We need a swinging mower knife. It hangs under a rotor bar on a bolt journal, 18 mm in diameter and 4.4 mm long, 100 mm from the rotor's axis; the journal's root under the head widens to 19 mm. The tip must reach a 205 mm radius, and the cut must lie 21 mm below the bar's underside, so that the bolt's head, which ends 10.4 mm below it, stays out of the stubble.

The rotor has two knives, turns clockwise from above at 3,600 rpm, and travels at up to 10 km/h. Knives hit stones and have to swing freely. Production takes 1,600 a year, plus spares.

To cut below the bolt's head, the knife is cranked down 16.8 mm by two 30-degree bends. Spinning tries to straighten that crank: the outer part pulls with about 2.7 kN and bends the flat root with 36 N m. In a 44 × 4 mm section this makes, with the pull itself, some 320 MPa before any stone is hit. Mild steel won't do; 42CrMo4 hardened to 45 HRC will, and it keeps its edge.

At 10 km/h the machine advances 23 mm per cut, so sharpening the outer 46 mm is enough. The bevel is 30 degrees, with a 0.4 mm land.

The 18.3 mm hole and 0.4 mm of end play let it swing. A 20 mm countersink from below clears the journal's root.

It is laser-cut, bent soft over a 10 mm radius, drilled, hardened, and ground last.

The part in OpenSCAD (millimetres):

```openscad
// Knife. Cranked down to 10.6 below its bolt's head; the edge leads as the rotor turns clockwise from above.
//
// The origin is on the bolt's axis, at the underside of the flat root, 4.2 below the bar; x points away from the rotor's axis, z up.

$fn = 96;
eps = 0.01;

SWATH = 800;
ROTOR_X = 195;
ROTOR_R = SWATH / 2 - ROTOR_X;
CARRIER_Z = 141;
KNIFE_R = 100;
KNIFE_T = 4;
KNIFE_W = 44;
KNIFE_CRANK = 30;
KNIFE_BEVEL = 30;
KNIFE_PIVOT_D = 18;
KNIFE_PLAY = 0.2;
CUT_HEIGHT = 120;

KNIFE_Z = CARRIER_Z - KNIFE_PLAY - KNIFE_T;
KNIFE_BEND_R = 10;
KNIFE_HEEL = 20;
KNIFE_DROP = KNIFE_Z - CUT_HEIGHT;
KNIFE_TIP = sqrt(pow(ROTOR_R, 2) - pow(KNIFE_W / 2, 2)) - KNIFE_R;
KNIFE_LAND = 0.4;  // the land is left on the cutting edge
KNIFE_EDGE_FROM = KNIFE_HEEL + 38;
KNIFE_HOLE = KNIFE_PIVOT_D + 0.3;
KNIFE_SINK = KNIFE_PIVOT_D + 2;  // the countersink clears the root of the bolt's head

half = KNIFE_W / 2;
outer_r = KNIFE_BEND_R + KNIFE_T;
ramp = (KNIFE_DROP - (KNIFE_BEND_R + outer_r) * (1 - cos(KNIFE_CRANK))) / sin(KNIFE_CRANK);
blade_x = KNIFE_HEEL + (KNIFE_BEND_R + outer_r) * sin(KNIFE_CRANK) + ramp * cos(KNIFE_CRANK);

// Centres of the two bends, in the side view
upper_bend = [KNIFE_HEEL, -KNIFE_BEND_R];
lower_bend = [blade_x, outer_r - KNIFE_DROP];

function arc(centre, r, from, to, steps = 12) =
    [for (i = [0 : steps]) let (a = from + (to - from) * i / steps) centre + r * [cos(a), sin(a)]];

// The cranked sheet from the side, x outwards and y up
module side() {
    polygon(concat(
        [[0, 0], [0, KNIFE_T]],
        arc(upper_bend, outer_r, 90, 90 - KNIFE_CRANK),
        arc(lower_bend, KNIFE_BEND_R, 270 - KNIFE_CRANK, 270),
        [[KNIFE_TIP, KNIFE_T - KNIFE_DROP], [KNIFE_TIP, -KNIFE_DROP]],
        arc(lower_bend, outer_r, 270, 270 - KNIFE_CRANK),
        arc(upper_bend, KNIFE_BEND_R, 90 - KNIFE_CRANK, 90)
    ));
}

// The round end of the root, which stops at the heel
module root() {
    linear_extrude(KNIFE_T)
        intersection() {
            circle(r = half);
            translate([-half, -half])
                square([half + KNIFE_HEEL, KNIFE_W]);
        }
}

module pivot_hole() {
    translate([0, 0, -eps]) {
        cylinder(d = KNIFE_HOLE, h = KNIFE_T + 2 * eps);
        cylinder(d1 = KNIFE_SINK + 2 * eps, d2 = KNIFE_HOLE, h = (KNIFE_SINK - KNIFE_HOLE) / 2 + eps);
    }
}

module bevel() {
    rise = KNIFE_T - KNIFE_LAND;
    run = rise / tan(KNIFE_BEVEL);
    translate([KNIFE_EDGE_FROM, 0, -KNIFE_DROP])
        rotate([90, 0, 90])
            linear_extrude(KNIFE_TIP)
                polygon([
                    [-half - eps, KNIFE_LAND - eps * tan(KNIFE_BEVEL)],
                    [run - half + eps / tan(KNIFE_BEVEL), KNIFE_T + eps],
                    [-half - eps, KNIFE_T + eps]
                ]);
}

difference() {
    union() {
        root();
        rotate([90, 0, 0])
            linear_extrude(KNIFE_W, center = true)
                side();
    }
    pivot_hole();
    bevel();
}
```
